An aluminium belt pulley has to be locked to a stepper motor's shaft, and its belt kept from climbing off the upper end. One part should do both. The datum is the top face of the pulley's teeth. Above it stands a neck 9.46 mm in diameter and 6.5 mm high, with a wall of only 1.5 mm. At 3.25 mm up, two 3.1 mm holes pass through the neck at 90° to each other, opposite two flats on the 6.35 mm shaft. The flats lie 2.6 mm from the axis.

The belt's back runs at 8.5 mm radius. There is free space to 30 mm diameter and 8 mm height. The motor can hold 1.1 N m and reverses often. The yearly number is 3,000.

A 1.5 mm aluminium wall cannot hold a set screw's thread, so the thread moves out into a steel ring round the neck. Free-cutting 11SMnPb30 turns and taps quickly; the ring is parted from bright 17 mm bar, so its outside needs no turning, and zinc-plated.

The 9.5 mm bore slides over the neck with 0.04 mm to spare, a gap that retaining compound can fill. The wall is 3.75 mm, about seven turns of an M3 thread.

Two M3 set screws at mid-height, 90° apart, pass through the neck's holes onto the shaft's flats. They key neck and shaft together as well as clamping. At the flats, 2.6 mm from the axis, 1.1 N m is 1.1 / 0.0026 = 420 N, shared by two screws.

The 17 mm outside reaches the belt's back, so the ring's lower face serves as the pulley's upper flange. The length of 6.5 mm matches the neck. Small chamfers break the edges.

The model, in build123d:

```python
"""Pulley collar. The motor pulley's upper flange. Its set screws pass through the pulley's neck, which they key, onto the shaft's flats."""

from math import radians, tan
from build123d import *

LEAD_IN, DRILL_POINT = 0.3, 140
FLANGE_D = 17
COLLAR_BORE = 9.5
COLLAR_L = 6.5
X = Vector(1, 0, 0)
Y = Vector(0, 1, 0)


def holes(points, way, d, depth, lead_in=0, pointed=False):
    """Cuts holes from the points along the way, with a chamfered mouth or a drill's point."""
    for point in points:
        mouth = Plane(point, z_dir=way)
        add(Solid.make_cylinder(d / 2, depth, mouth), mode=Mode.SUBTRACT)
        if lead_in:
            add(Solid.make_cone(d / 2 + lead_in, d / 2, lead_in, mouth), mode=Mode.SUBTRACT)
        if pointed:
            add(Solid.make_cone(d / 2, 0, d / 2 / tan(radians(DRILL_POINT / 2)), mouth.offset(depth)), mode=Mode.SUBTRACT)


def ring(bore, outside, height):
    with BuildPart() as part:
        with BuildSketch():
            Circle(outside / 2)
            Circle(bore / 2, mode=Mode.SUBTRACT)
        extrude(amount=height)
    return part.part


with BuildPart() as collar:
    add(ring(COLLAR_BORE, FLANGE_D, COLLAR_L))
    chamfer(collar.edges().filter_by(GeomType.CIRCLE), LEAD_IN)
    for way in (X, Y):
        holes([(0, 0, COLLAR_L / 2)], way, 3, FLANGE_D)

result = collar.part
```
